Backbone of a robot hand's palm; 100 a year, light. Datum: centre of the base face; x right, y to the back, z toward the fingers.

- Four finger drives seat at y = 9, with axes at (x, z) = (-30, 105.5), (-6, 109.5), (18, 105.5), (42, 96). Each foot, 4 mm wide, runs downward, slanting 35, 30, 22, 20° toward +x; M2 at 9.8 and 15 mm along it, 2.9 mm to its +x side. Torque 2.4 N m.
- Base uprights: x = ±24 to ±33.5, y = 9.8 to 16.5, top z = 26, chamfered 1 mm all round; M4 at x = ±28.75, z = 14.8 and 22.
- Thumb carrier: underneath at z = 7, between cheeks 18.1 apart; M3 at (x, y) = (±5.5, 12.5), (0, 17.5).
- Boards: M2 at (0.5, 53), (37.5, 53), y = 9.
- Sockets: M16 at (9, 31.5), M10 at (37, 35), flanges at y = 15.
- Shell screws, M2.5: (-34, 78), (32.5, 70.5), (45.5, 45).
- Back cover inside: y = 22 at z = 44, 17.7 at z = 104.
- 250 N backward at z = 138.5.

The 250 N at z = 138.5 bends the frame most near its foot, while the back cover leaves most depth there. So I mill a 4 mm plate, y = 12.5 to 16.5, and let ribs rise behind it to y = 21, tapering from z = 44 toward the fingers. At z = 35 three ribs, 27 mm wide together and 8.5 deep, give 25,900 N mm/(27 × 8.5²/6) = 80 MPa, which is easy for 7075.

Only pads, bosses and heel stand forward of the plate, to y = 9, so the rest stays light. Two M2 screws 5.2 mm apart would see 460 N each from a drive's torque. Two keys, 1.4 mm high, stand astride each foot and take it.

Rebates let the frame rest on the uprights' tops, with 0.05 mm of side play, and leave 4.5 mm behind them for the M4 screws. Their inside corners have a radius of 0.8 mm: 1.6 mm, as beside the heel, would catch on the uprights' 1 mm chamfers and hold the frame 0.2 mm high, where the M4 holes allow only 0.15 mm. Keys, pads and the drives' holes come from one set-up, so that the finger axes agree.

The part in CadQuery (millimetres):

```python
"""Palm frame."""

import math
import cadquery as cq

FOOT_PLAY, FORK_PLAY = 0.02, 0.05  # on each side
LEAD_IN = 0.3
KEY_W, KEY_H, KEY_R, SOLE_KEY, TOP_KEY = 1.6, 1.4, 0.7, (7.6, 16.6), (10.7, 16.6)  # astride a medium foot that is held from one side only
FOOT_TOP = -0.9

MEDIUM = dict(half=6, foot_h=4, foot_holes=(9.8, 15), screw=2)
FOOT_Y = FOOT_TOP - MEDIUM["foot_h"] / 2
SOLE = FOOT_TOP - MEDIUM["foot_h"]
SCREWS = {
    2.5: dict(pitch=0.45, hole=2.6),
    3: dict(pitch=0.5, hole=3.2),
    4: dict(pitch=0.7, hole=4.3),
}
FINGERS = ("index", "middle", "ring", "little")
INDEX_X, FINGER_PITCH, FINGER_Y = -30, 24, 1
ROOT_Z = (124.5, 128.5, 124.5, 115)
SWING_SLANT = (35, 30, 22, 20)  # of the swing motors in the palm
KNUCKLE_L = 19
KNUCKLE_OFFSET = 2
CORNER = 1.6
SEAM = 0.1
SHELL_SCREWS = ((-34, 78), (32.5, 70.5), (45.5, 45), (37.5, 21))  # the last is beside the frame
FRAME_PADS, FRAME_FACE, FRAME_BACK, SOCKET_SEAT, SOCKET_PLAY = FINGER_Y + KNUCKLE_OFFSET + MEDIUM["half"], 12.5, 16.5, 15, 1
FRAME_SOLE, FRAME_HEEL_HALF, FRAME_HEEL_TOP, FRAME_BAND_BOTTOM, FRAME_PAD_RIM, FRAME_BOSS_D = 7, 9, 16, 11, 0.4, 5
FRAME_RIB_BACK, FRAME_RIB_TAPER = 21, (44, 104)
FRAME_BAYS = ((-44, -28, 44, 3.5), (-17, -10, 26, 3.2), (-3, 21, 19.5, 11.5), (28.3, 60, 26.3, 8.7))  # between the ribs on its back: left, right, bottom, radius
FRAME_EDGE = ((36.6, 24.3, -3.1), (37, 35, 7.5), (45.5, 45, 4.5), (52, 89, 4), (24, 101.5, 4), (0, 106, 4), (-35.5, 101.5, 4), (-35, 76, 4), (-36, 62, -6),
              (-36, 34, -6), (-30.5, 25, 3))  # above the band
UPRIGHT_X = (24, 33.5)
UPRIGHT_TOP = 26
REBATE_CORNER = 0.8  # clears the 1 mm chamfers on the uprights' tops
BASE_SCREW = 4
BASE_SCREW_Z = (14.8, 22)
SEAT_SCREWS = ((-5.5, 12.5), (5.5, 12.5), (0, 17.5))
SEAT_SCREW = 3
FRAME_THREAD = 7.1
FRAME_DRILLED = 7.9
POWER_SOCKET = dict(at=(9, 31.5), thread=16, flange=20)  # M12 T-coded
DATA_SOCKET = dict(at=(37, 35), thread=10, flange=13)  # M8 A-coded
BOARD_AT = (19, 53)
BOARD_HOLES = 37


def belt(plane, *circles):
    """Draws a belt that runs counter-clockwise round circles (u, v, radius); a negative radius is an inside corner, 0 a sharp one."""
    runs = []
    for (u0, v0, r0), (u1, v1, r1) in zip(circles, circles[1:] + circles[:1]):
        heading = math.atan2(v1 - v0, u1 - u0) - math.asin((r1 - r0) / math.hypot(u1 - u0, v1 - v0))
        out = cq.Vector(math.sin(heading), -math.cos(heading))
        runs.append((cq.Vector(u0, v0) + out * r0, cq.Vector(u1, v1) + out * r1))
    sketch = plane.moveTo(runs[0][0].x, runs[0][0].y)
    for (_, end), (following, _) in zip(runs, runs[1:] + runs[:1]):
        sketch = sketch.lineTo(end.x, end.y)
        if (following - end).Length > 1e-6:
            sketch = sketch.tangentArcPoint(following, relative=False)
    return sketch.close()


def panel(plane, u0, u1, v0, v1, r=0):
    """A rectangle by its sides, with corners of radius r."""
    return belt(plane, (u0 + r, v0 + r, r), (u1 - r, v0 + r, r), (u1 - r, v1 - r, r), (u0 + r, v1 - r, r))


def front(y=0):
    """The front view (x, z) at depth y; a negative extrusion goes toward the back."""
    return cq.Workplane("XZ", origin=(0, y, 0))


def swing_seat(i):
    """The side view of finger i's swing module on its pad, its motor slanting down toward the little finger."""
    slant = math.radians(SWING_SLANT[i])
    return cq.Workplane(cq.Plane(
        origin=(INDEX_X + i * FINGER_PITCH, FRAME_PADS, ROOT_Z[i] - KNUCKLE_L),
        xDir=(-math.cos(slant), 0, -math.sin(slant)),
        normal=(0, -1, 0),
    ))


# The heel that carries the thumb's seat, the band that is screwed to the base's uprights, and the plate
foot = [
    (FRAME_HEEL_HALF, FRAME_SOLE, 0),
    (FRAME_HEEL_HALF + CORNER, FRAME_BAND_BOTTOM - CORNER, -CORNER),
    (UPRIGHT_X[1], FRAME_BAND_BOTTOM, 0),
]
outline = [*((-x, z, r) for x, z, r in reversed(foot)), *foot, *FRAME_EDGE]
frame = belt(front(FRAME_FACE), *outline).extrude(FRAME_FACE - FRAME_RIB_BACK)

# The ribs on the back run out toward the knuckles
rib_start, rib_end = FRAME_RIB_TAPER
side = (
    cq.Workplane("YZ")
    .polyline([(0, 0), (FRAME_RIB_BACK, 0), (FRAME_RIB_BACK, rib_start), (FRAME_BACK, rib_end), (FRAME_BACK, 130), (0, 130)])
    .close()
    .extrude(70, both=True)
)
frame = frame.intersect(side)
for left, right, bottom, r in FRAME_BAYS:
    frame = frame.cut(panel(front(FRAME_BACK), left, right, bottom, max(ROOT_Z) - KNUCKLE_L + r, r).extrude(-20))

# The frame is centred between the uprights, and stops on their tops
for way in (1, -1):
    u0, u1 = sorted((way * (UPRIGHT_X[0] - FORK_PLAY), way * (UPRIGHT_X[1] + 5)))
    frame = frame.cut(panel(front(), u0, u1, FRAME_SOLE - REBATE_CORNER, UPRIGHT_TOP, REBATE_CORNER).extrude(-FRAME_BACK))

# What stands proud of the palm frame's plate: the heel, a pad for each swing module, and the boards' bosses
proud = FRAME_FACE - FRAME_PADS
board_holes = [(BOARD_AT[0] + way * BOARD_HOLES / 2, BOARD_AT[1]) for way in (-1, 1)]
frame = frame.union(panel(front(FRAME_PADS), -FRAME_HEEL_HALF, FRAME_HEEL_HALF, FRAME_SOLE, FRAME_HEEL_TOP).extrude(-proud))
frame = frame.union(front(FRAME_PADS).pushPoints(board_holes).circle(FRAME_BOSS_D / 2).extrude(-proud))
rim = KEY_W + FRAME_PAD_RIM
for i in range(len(FINGERS)):
    pad = panel(swing_seat(i), SOLE - rim, FOOT_TOP + rim, SOLE_KEY[0] - FRAME_PAD_RIM, SOLE_KEY[1] + FRAME_PAD_RIM, KEY_R + FRAME_PAD_RIM)
    frame = frame.union(pad.extrude(-proud))

# The two keys that take a module's torque off its screws
for i in range(len(FINGERS)):
    for u0, u1, (v0, v1) in ((SOLE - KEY_W, SOLE - FOOT_PLAY, SOLE_KEY), (FOOT_TOP + FOOT_PLAY, FOOT_TOP + KEY_W, TOP_KEY)):
        key = panel(swing_seat(i), u0, u1, v0, v1, KEY_R).extrude(KEY_H).faces("<Y").edges().chamfer(LEAD_IN)
        frame = frame.union(key)

# Screw holes
for i in range(len(FINGERS)):
    swing_holes = [(FOOT_Y, z) for z in MEDIUM["foot_holes"]]
    frame = frame.cut(swing_seat(i).pushPoints(swing_holes).circle(MEDIUM["screw"] / 2).extrude(30, both=True))
base_screw_spots = [(way * sum(UPRIGHT_X) / 2, z) for way in (-1, 1) for z in BASE_SCREW_Z]
for spots, radius in (
    (board_holes, MEDIUM["screw"] / 2),
    (SHELL_SCREWS[:-1], SCREWS[2.5]["hole"] / 2 + SEAM),
    (base_screw_spots, SCREWS[BASE_SCREW]["hole"] / 2),
):
    frame = frame.cut(front().pushPoints(spots).circle(radius).extrude(30, both=True))

# Sockets
for socket in (POWER_SOCKET, DATA_SOCKET):
    frame = frame.cut(front().center(*socket["at"]).circle(socket["thread"] / 2 + SEAM).extrude(-30))
    frame = frame.cut(front(SOCKET_SEAT).center(*socket["at"]).circle((socket["flange"] + SOCKET_PLAY) / 2).extrude(-15))

# Threads for the thumb's seat
seat = cq.Workplane("XY", origin=(0, 0, FRAME_SOLE)).pushPoints(SEAT_SCREWS)
frame = frame.cut(seat.circle(SEAT_SCREW / 2).extrude(FRAME_THREAD))
seat = cq.Workplane("XY", origin=(0, 0, FRAME_SOLE)).pushPoints(SEAT_SCREWS)
frame = frame.cut(seat.circle((SEAT_SCREW - SCREWS[SEAT_SCREW]["pitch"]) / 2).extrude(FRAME_DRILLED))

result = frame
```
